Staff switch a robot on, plug in a hand charger and release its wheel brakes at one small panel low on its back, 60 a year. It fills an opening of 131 × 47 mm in a curved ABS skin 3.8 mm thick, with its centre 385 mm above the floor and the skin 211 mm behind the body's middle plane. It holds three bought devices side by side: a snap-in rocker switch with a 23 mm body, made for a 2 mm panel; an M16 charging socket; and a key switch for a 22.3 mm hole with a 3.2 mm locating notch that reaches 13 mm from its centre. The key switch has a 30 mm bezel, stands 10.5 mm off its seat and has contacts 40 mm tall behind. Nothing may stand more than 2 mm out of the body, where passing luggage would catch it.

To keep the key switch out of harm's way, the devices sit at the bottom of a pocket. Its floor lies 200 mm behind the middle plane, about 11 mm under the skin, so the key switch, with its key drawn out, ends within about 1 mm of flush.

The floor is 2 mm thick, as the rocker's snaps require. The devices stand 42 mm apart, which leaves fingers room between the heads. The key switch's hole has the notch, so turning the key can't turn the switch.

The pocket's 2.5 mm walls rise to meet the skin's curve with a 0.5 mm gap all round. Behind the skin a 3 mm flange reaches 8.5 mm past the opening's edges. It is the bonding face, and a plug pushed in is borne by the glue alone. Sintered PA12 gives the curved flange and flat floor in one piece without a tool, and it is painted to match.

The model, in build123d:

```python
"""Inlet panel."""

import functools
import math
from build123d import *

def sin(degrees):
    return math.sin(math.radians(degrees))


def cos(degrees):
    return math.cos(math.radians(degrees))


def tan(degrees):
    return math.tan(math.radians(degrees))


REAR = 1
BODY = [(181, 174, 162, 162, 2.0), (225, 199, 181, 178, 2.25), (280, 225, 198, 192, 2.55), (380, 259, 217, 210, 2.7),
        (500, 279, 230, 222, 2.75), (620, 283, 235, 226, 2.8), (750, 277, 235, 224, 2.95), (880, 265, 229, 214, 3.2),
        (1000, 244, 216, 197, 3.5), (1100, 213, 196, 173, 3.5), (1165, 178, 165, 148, 2.9), (1205, 144, 134, 125, 2.4),
        (1232, 114, 109, 105, 2.15), (1250, 89, 89, 89, 2.0)]
BODY_LOW, BODY_TOP = BODY[0][0], BODY[-1][0]
SHELL_WALL = 3.8
SHELL_DRAFT = 3
SEAM = 0.5  # half the gap between front and rear shell
GLUE = 0.2  # bond line under bonded fittings
INLET, INLET_Z = (130, 46, 10), 385  # main switch, charging socket and brake release
INLET_Y = 200
INLET_T = 2
SWITCH_X = -42
SOCKET_X = 0
RELEASE_X = 42
DEVICE_HOLE, DEVICE_NOTCH = 22.3, (3.2, 13)  # 22 mm control devices, IEC 60947-5-1; the notch's width and reach from the centre


def between(rows, z):
    """The sizes at height z, on a smooth curve through the rows."""
    k = max(0, min(sum(r[0] <= z for r in rows) - 1, len(rows) - 2))

    def rate(j, i):
        return (rows[j + 1][i] - rows[j][i]) / (rows[j + 1][0] - rows[j][0])

    def slope(j, i):
        if j in (0, len(rows) - 1):
            near, far = (0, 1) if j == 0 else (j - 1, j - 2)
            return rate(near, i) + (rate(near, i) - rate(far, i)) / 3
        below, above = rows[j][0] - rows[j - 1][0], rows[j + 1][0] - rows[j][0]
        return (rate(j - 1, i) * above + rate(j, i) * below) / (below + above)

    h = rows[k + 1][0] - rows[k][0]
    t = (z - rows[k][0]) / h
    return [(1 + 2 * t) * (1 - t) ** 2 * rows[k][i] + t * (1 - t) ** 2 * h * slope(k, i)
            + t * t * (3 - 2 * t) * rows[k + 1][i] + t * t * (t - 1) * h * slope(k + 1, i) for i in range(1, len(rows[0]))]


def full_ellipse(angle, n):
    """A point on the unit outline of fullness n."""
    r = (abs(cos(angle)) ** n + abs(sin(angle)) ** n) ** (-1 / n)
    return r * cos(angle), r * sin(angle)


def normal(surface, z, t):
    return (surface(z, t + 0.05) - surface(z, t - 0.05)).cross(surface(z + 0.05, t) - surface(z - 0.05, t)).normalized()


def under(surface, z, t, depth):
    """The point at height z that lies this deep under a surface."""
    foot = z
    for _ in range(4 if depth else 0):
        foot = z + depth * normal(surface, foot, t).Z
    p = surface(foot, t) - normal(surface, foot, t) * depth
    return Vector(p.X, p.Y, z)


def spline(points, closed=False):
    p = [Vector(q) for q in points]
    ends = [((p[k + 1] - p[k - 1]) * 8 - p[k + 2] + p[k - 2]) / 12 for k in (0, -1)] if closed else None
    return Edge.make_spline(p, ends, periodic=closed, parameters=list(range(len(p) + closed)), scale=False)


def heights(low, high, count):
    """Loft stations, closer together toward both ends."""
    return [low + (high - low) * (0.4 * k / count + 0.3 * (1 - cos(180 * k / count))) for k in range(count + 1)]


def closed_by(edge, *corners):
    """A wire: the edge, then straight lines through the corners back to its start."""
    points = [edge @ 1, *corners, edge @ 0]
    return Wire([edge, *(Edge.make_line(a, b) for a, b in zip(points, points[1:]))])


def body_surface(side):
    def surface(z, angle):
        half, front, back, n = between(BODY, z)
        u, v = full_ellipse(angle, n)
        reach = (back if side == REAR else front) * v
        return Vector(side * (half - tan(SHELL_DRAFT) * reach) * u, side * (reach + SEAM), z)
    return surface


def body_arc(side, z, depth):
    points = [under(body_surface(side), z, angle, depth) for angle in range(0, 181, 10)]
    for end in (0, -1):
        points[end] = Vector(points[end].X, side * SEAM, z)
    return spline(points)


@functools.cache
def body_half(side, depth, low=BODY_LOW, high=BODY_TOP, count=30):
    """All that lies deeper than depth under one shell's skin."""
    return Solid.make_loft([closed_by(body_arc(side, z, depth)) for z in heights(low, high, count)])


def body_layer(side, outer, inner, low=BODY_LOW, high=BODY_TOP, count=30):
    """The layer between two depths under one shell's skin."""
    sections = []
    for z in heights(low, high, count):
        a, b = body_arc(side, z, outer), body_arc(side, z, inner)
        sections.append(Wire([a, Edge.make_line(a @ 1, b @ 1), b, Edge.make_line(b @ 0, a @ 0)]))
    return Solid.make_loft(sections)


def facing(side, z=0, x=0, y=0):
    """A sketch plane that looks out through the front or the back."""
    return Plane((x, side * y, z), (-side, 0, 0), (0, side, 0))


def skin_patch(side, outer, inner, sketch):
    """The part of a layer under the skin that a sketch, seen from outside, covers."""
    box = sketch.bounding_box()
    layer = body_layer(side, outer, inner, box.min.Y - 3, box.max.Y + 3, max(4, round(box.size.Y / 40)))
    return [solid for face in sketch.faces() for solid in (layer & Solid.extrude(facing(side, y=95) * face, (0, side * 150, 0))).solids()]


def room_at(side, depth, z, reach):
    return body_half(side, depth, z - reach, z + reach, 4)


def patch(width, height, radius, z):
    with BuildSketch(mode=Mode.PRIVATE) as outline:
        with Locations((0, z)):
            RectangleRounded(width, height, radius)
    return outline.sketch


BONDED = SHELL_WALL + GLUE

flange, room = skin_patch(REAR, BONDED, BONDED + 3, patch(INLET[0] + 18, INLET[1] + 18, 14, INLET_Z)), room_at(REAR, 0, INLET_Z, 30)
with BuildPart() as panel:
    with BuildSketch(facing(REAR, INLET_Z, y=INLET_Y - INLET_T)):
        RectangleRounded(*INLET)
    extrude(amount=30)
    add(room, mode=Mode.INTERSECT)
    add(flange)
    with BuildSketch(facing(REAR, INLET_Z, y=INLET_Y)):
        RectangleRounded(INLET[0] - 5, INLET[1] - 5, INLET[2] - 2.5)
    extrude(amount=30, mode=Mode.SUBTRACT)
    for x, d in ((SWITCH_X, 23.2), (SOCKET_X, 16.3), (RELEASE_X, DEVICE_HOLE)):  # round rocker switch, GX16 socket, key switch
        with Locations(facing(REAR, INLET_Z, x, INLET_Y)):
            Hole(d / 2)
    with BuildSketch(facing(REAR, INLET_Z, RELEASE_X, INLET_Y)):
        Rectangle(*DEVICE_NOTCH, align=(Align.CENTER, Align.MIN))
    extrude(amount=-INLET_T, mode=Mode.SUBTRACT)

result = panel.part
```
